This part closes the lower end of a paste extruder's barrel and leads the paste into the nozzle. The barrel is polycarbonate tube, 76 mm outside and 64 inside, with its last 20 mm bored out to 66.5; its wall may be drilled there. Measured from the barrel's end, the flat piston comes down to 33 mm inside, and the nozzle's shoulder, 22 mm across, must bear 40 mm outside. The nozzle screws in with an M16 thread 24 mm long. Pressure reaches 16 bar. Wet, gritty paste has to flow out with little left behind, and the part is taken off for cleaning after each job. 1,000 a year.

At 16 bar the paste pushes the cap off with 1.6 x π/4 x 64² = 5.1 kN. Eight M5 screws through the barrel's wall, 13 mm from its end, take 640 N each. The plastic bears about 27 MPa there, which should be proved by test.

The seal must lie beyond those screw holes. The plug is therefore stepped: 66.3 mm in the bored mouth, then 63 mm in the barrel's own bore, where a 5 mm O-ring sits in a groove of 56 mm. Its gap of 4 mm squeezes the cord by a fifth, and the ring slides past the holes without touching them.

Inside, a funnel narrows from 50 to 14 mm. It starts where the piston stops, so little paste is left behind. At the groove about 4 mm of wall remain.

I turn it from 6061-T6 and anodise it against wet paste. A 6 mm rim stops against the barrel's end, and the outside tapers to 28 mm round the M16 thread.

The model, in OpenSCAD:

```openscad
// Nozzle cap. z runs up the barrel's axis; the barrel's lower end, from which the brief measures, lies at z = -495.

$fn = 96;
eps = 0.01;

CHAMFER = 0.5;
BARREL_D = 76;
BARREL_BORE = 64;
BARREL_Z = [-495, 92];
NOZZLE_Z = [-566, -535];
BARREL_SCREW_N = 8;
BARREL_MOUTH = [66.5, 20];  // the ends are bored out, so that the O-rings pass clear of the screw holes
PLUG_D = BARREL_MOUTH[0] - 0.2;
PLUG_L = BARREL_MOUTH[1] - 1;
CAP_RING_Z = BARREL_Z[0] + 27;
RAM_RING_ROOT = BARREL_BORE - 8;  // a 5 mm cord takes up the scatter of the tube's bore

NOZZLE_THREAD = [16, 27];  // diameter, depth
BARREL_SCREW = [5, 8, 0.8];  // diameter, depth, pitch
BARREL_SCREW_Z = BARREL_Z[0] + 13;

// A tapped hole down from z = 0, with the drill's point below the thread.
module tapped_hole(d, depth, pitch) {
    drill = d - pitch;
    full = depth + 3 * pitch;
    rotate_extrude()
        polygon([
            [0, 1], [d / 2, 1], [d / 2, -depth], [drill / 2, -depth],
            [drill / 2, -full], [0, -full - 0.3 * drill]
        ]);
}

// Half the section, with a lead-in chamfer on each square outside corner.
module cap_profile() {
    low = NOZZLE_Z[1];
    seat = BARREL_Z[0];
    shoulder = seat + PLUG_L;
    top = CAP_RING_Z + 6;
    flange_r = BARREL_D / 2;
    plug_r = PLUG_D / 2;
    nose_r = (BARREL_BORE - 1) / 2;
    c = CHAMFER;

    difference() {
        polygon([
            [14, low], [20, seat - 16], [31, seat - 6],
            [flange_r - c, seat - 6], [flange_r, seat - 6 + c],
            [flange_r, seat - c], [flange_r - c, seat],
            [plug_r, seat], [plug_r, shoulder - c], [plug_r - c, shoulder],
            [nose_r, shoulder], [nose_r, top - c], [nose_r - c, top],
            [25, top], [7, seat - 10], [7, low]
        ]);

        // ring groove
        translate([RAM_RING_ROOT / 2, CAP_RING_Z - 3])
            square([10, 6]);

        // nozzle thread
        translate([0, low - 1])
            square([NOZZLE_THREAD[0] / 2, NOZZLE_THREAD[1] + 1]);
    }
}

difference() {
    rotate_extrude($fn = 192)
        cap_profile();

    // barrel screws
    for (k = [0 : BARREL_SCREW_N - 1])
        rotate([0, 0, (k + 0.5) * 360 / BARREL_SCREW_N])
            translate([PLUG_D / 2, 0, BARREL_SCREW_Z])
                rotate([0, 90, 0])
                    tapped_hole(BARREL_SCREW[0], BARREL_SCREW[1], BARREL_SCREW[2]);
}
```
